- The bearing half of a hollow, ball-shaped front wheel on a robotic mower; a separate dome closes the other side.
- Datum: axle and mid-plane of the wheel, z toward the arm that holds it.
- Axle: a fixed 8 mm pin. Its head begins at z −16.2; the arm's face is at z 24.3.
- Bearings: two flanged plain bushes, 8 × 10 × 10 mm, flange 15 × 1 mm.
- Dome: meets this half at z 0, with a recess 69.6 mm across and 3.1 mm deep. Its two posts for 2.9 mm screws stand 18 mm either side of the axle.
- The axle runs 36.5 mm above the ground. The nearest fixed point is 38 mm from it.
- 150 N at worst, about 115 rpm, mud and paving.
- Yearly need: 40,000.

A rolling ball shape needs a closed outside, and one hollow moulding cannot leave its tool. This half therefore carries the hub with both bushes, and the dome closes the other side. PP is tough, cheap and indifferent to water.

The wheel is 73 mm across, with walls of 3.4 mm and an edge rounded by 21 mm so that it slides sideways over turf in a turn. The hub runs from z −15 to 23, across the mid-plane, and spreads the bushes to both ends. The busier bush takes about 95 N on 8 × 10 mm, or 1.2 MPa. Each bush grips on a short undrafted land.

Six ribs tie hub and shell. A tongue 69.1 mm across and 3 mm deep centres the dome. The two screws sit in wells that open toward the arm. The mould parts at the equator, and two pins meet inside the hub.

The part in CadQuery (millimetres):

```python
"""Castor wheel. The half that carries the hub; z points to the arm."""

import math
import cadquery as cq

LAND = 2.8  # a moulded seat grips on a land without draft
CLEAR = {2.9: 3.3, 3.5: 4.0, 3.9: 4.4, 4.8: 5.3}
CASTOR_R = 36.5
CASTOR_W = 46
CASTOR_HUB, CASTOR_WALL, DOME_SCREWS = -15, 3.4, [(-18, 0), (18, 0)]  # the hub's inner end, the wall, and the screws that join the halves


def tan(degrees):
    return math.tan(math.radians(degrees))


def boss(points, root, tip, d, draft=0.75):
    """Drafted bosses or core pins, d across at the tip, which is the lower end."""
    h = root - tip
    cone = cq.Solid.makeCone(d / 2, d / 2 + h * tan(draft), h)
    return (
        cq.Workplane("XY", origin=(0, 0, tip))
        .pushPoints(points)
        .eachpoint(lambda loc: cone.moved(loc), useLocalCoordinates=True, combine=True)
    )


def rib(r0, r1, angle, root, tip, t, draft=0.6):
    """A drafted radial rib from r0 to r1, t thick at its tip."""
    wide = t / 2 + (root - tip) * tan(draft)
    return (
        cq.Workplane("YZ", origin=(r0, 0, 0))
        .polyline([(-t / 2, tip), (t / 2, tip), (wide, root), (-wide, root)])
        .close()
        .extrude(r1 - r0)
        .rotate((0, 0, 0), (0, 0, 1), angle)
    )


def castor_half(t):
    """One half of the ball-shaped wheel, t inside its surface."""
    side = CASTOR_W / 2 - t
    section = (
        cq.Sketch()
        .polygon([(0, 0), (CASTOR_R - t, 0), (CASTOR_R - t - 0.6, side), (0, side), (0, 0)])
        .vertices(">XY")
        .fillet(21 - t)
    )
    return cq.Workplane("XZ").placeSketch(section).revolve(360, (0, 0, 0), (0, 1, 0))


side = CASTOR_W / 2

cavity = castor_half(CASTOR_WALL).cut(boss(DOME_SCREWS, side, 0, 11))
for a in range(30, 360, 60):
    cavity = cavity.cut(rib(6, CASTOR_R, a, side, 2, 1.6))

screw_holes = cq.Workplane("XY").pushPoints(DOME_SCREWS).circle(CLEAR[2.9] / 2).extrude(3)

# hub, and the tongue that centres the dome
hub = boss([(0, 0)], side - 1, CASTOR_HUB, 14.6, 0.6)
tongue = (
    cq.Workplane("XY", origin=(0, 0, -3))
    .circle(CASTOR_R - (CASTOR_WALL + 0.5) / 2)
    .circle(CASTOR_R - CASTOR_WALL)
    .extrude(3)
)

bore = (
    cq.Workplane("XZ")
    .polyline([
        (0, CASTOR_HUB), (5.07, CASTOR_HUB), (5, CASTOR_HUB + 9 - LAND), (5, CASTOR_HUB + 9),
        (4.55, CASTOR_HUB + 9), (4.8, side - 9), (5, side - 9), (5, side - 9 + LAND),
        (5.07, side), (0, side),
    ])
    .close()
    .revolve(360, (0, 0, 0), (0, 1, 0))
)

result = (
    castor_half(0)
    .cut(cavity)
    .cut(boss(DOME_SCREWS, side + 1, 3, 6.4))
    .cut(screw_holes)
    .union(hub)
    .union(tongue)
    .cut(bore)
)
```
